This shaft carries the drive of a walking toy out of the chest to a gear at each arm. Datum: the middle of the shaft, z to the left, in mm.

- Plastic bearings of 2.1 bore in the body, out to z 21.4 on both sides.
- A free-running gear of 2.1 bore, from z -4.25 to 0.65; it needs 0.2 end play on its left.
- The drive gear: 2.27 bore, from z 1.35 to 5.75, pressed on by the maker from the left. It must not slip or shift.
- Two end gears, from z 21.6 outward and from -21.6 on the right: hexagonal holes 1.75 across flats and 4.4 deep, ending in a cone that narrows to 1.1. A child pushes them on, and three crush ribs in each hole, 0.05 tight on the shaft's flats, hold them there.

Torque is 3.5 mN m at stall. If the toy is shoved along, each end sees 38 N mm. 100,000 a year.

At 100,000 a year I cold head it from C10C steel; turning would waste time and metal. It is nickel plated and 52 mm long.

It stays round at 2.0 mm wherever plastic runs on it, as the corners of a hexagon would wear the bores. Only the last 4.4 mm at each end are hexagonal, 1.7 mm across flats. At 38 N mm they see about 16 x 38 / (π x 1.7³) = 39 MPa.

The ends taper to 1.1 mm over 0.6 mm. The end gears seat on these points, so the shaft's length sets their distance and not the child's push.

The drive gear sits on a straight knurl, 2.4 mm across the tips and so 0.13 mm over the gear's bore, against a flange 3.2 mm across and 0.5 mm thick. The other face of that flange, at z 0.85, gives the free gear its 0.2 mm.

A smooth seat of 2.3 mm, 0.03 mm tight, would press at about 18 MPa and hold some 100 N mm when new. Once the acetal has crept it would keep half of that or less, and the gear could slip, as a shove on both ends puts 2 x 38 = 76 N mm on it. The knurl's 24 teeth, from z 1.35 to 4.85, bite 0.065 mm into the bore and bear on it with about 76 / (1.17 x 24 x 0.065 x 3.5) = 12 MPa. Tips of 2.3 mm would bite only 0.015 mm, which the tolerance of a moulded bore can take away.

The grooves run out through the lead-in, so that no full ring stretches the bore before the teeth reach it. The knurl is rolled after heading and before plating.

CAD program (CadQuery, mm):

```python
"""Shoulder shaft."""

import math

import cadquery as cq

LEAD_IN, END_FLOAT = 0.3, 0.2
PIN_D = 2.0
CHEST_FACE = 1.5
PINION_FACE = 3
HUB_HEIGHT = 4.4
COLLAR_T = 0.4
CROWN_DISC = 1.3
CROWN_OFFSET = 2.85
SHAFT_AF = 1.7
SHAFT_LENGTH = 52
SHAFT_POINT_D, SHAFT_POINT_LENGTH = 1.1, 0.6  # the cone at each end, which a shoulder gear seats on
SHAFT_SEAT_D = 2.4  # across the tips of the knurl that the drive gear is pressed on
KNURL_TEETH, KNURL_DEPTH = 24, 0.15
SHAFT_FLANGE_D = 3.2
SHAFT_FLANGE_T = 0.5
MOTOR_OUT = 9
FIRST_FLOAT = 0.3
COMPOUND_HEIGHT = CHEST_FACE + PINION_FACE + COLLAR_T
CROWN_LEVEL = CROWN_OFFSET - MOTOR_OUT
FIRST_LEVEL = CROWN_LEVEL + CROWN_DISC + 2 * FIRST_FLOAT
OUTPUT_LEVEL = FIRST_LEVEL + COMPOUND_HEIGHT + END_FLOAT + SHAFT_FLANGE_T


def turned(*profile):
    """A solid about Z from (radius, z) points that run from one end to the other."""
    points = [(0, profile[0][1]), *profile, (0, profile[-1][1])]
    return cq.Workplane("XZ").polyline(points).close().revolve(360, (0, 0, 0), (0, 1, 0))


HEXAGON_START = SHAFT_LENGTH / 2 - HUB_HEIGHT
SHAFT = [(SHAFT_POINT_D / 2, -SHAFT_LENGTH / 2), (PIN_D / 2, SHAFT_POINT_LENGTH - SHAFT_LENGTH / 2), (PIN_D / 2, OUTPUT_LEVEL - SHAFT_FLANGE_T),
         (SHAFT_FLANGE_D / 2, OUTPUT_LEVEL - SHAFT_FLANGE_T), (SHAFT_FLANGE_D / 2, OUTPUT_LEVEL), (SHAFT_SEAT_D / 2, OUTPUT_LEVEL),
         (SHAFT_SEAT_D / 2, OUTPUT_LEVEL + HUB_HEIGHT - 3 * LEAD_IN), (PIN_D / 2, OUTPUT_LEVEL + HUB_HEIGHT - LEAD_IN),
         (PIN_D / 2, SHAFT_LENGTH / 2 - SHAFT_POINT_LENGTH), (SHAFT_POINT_D / 2, SHAFT_LENGTH / 2)]

# the knurl's V grooves, which run out through the lead-in
grooves = (
    cq.Workplane("XY", origin=(0, 0, OUTPUT_LEVEL))
    .polarArray(SHAFT_SEAT_D / 2, 180 / KNURL_TEETH, 360, KNURL_TEETH)
    .polygon(4, 2 * KNURL_DEPTH)
    .extrude(HUB_HEIGHT - LEAD_IN)
)
part = turned(*SHAFT).cut(grooves)

for end in (1, -1):
    part = part.cut(
        cq.Workplane("XY", origin=(0, 0, end * HEXAGON_START))
        .polygon(6, SHAFT_AF / math.cos(math.pi / 6))
        .circle(PIN_D)
        .extrude(end * HUB_HEIGHT)
    )

result = part
```
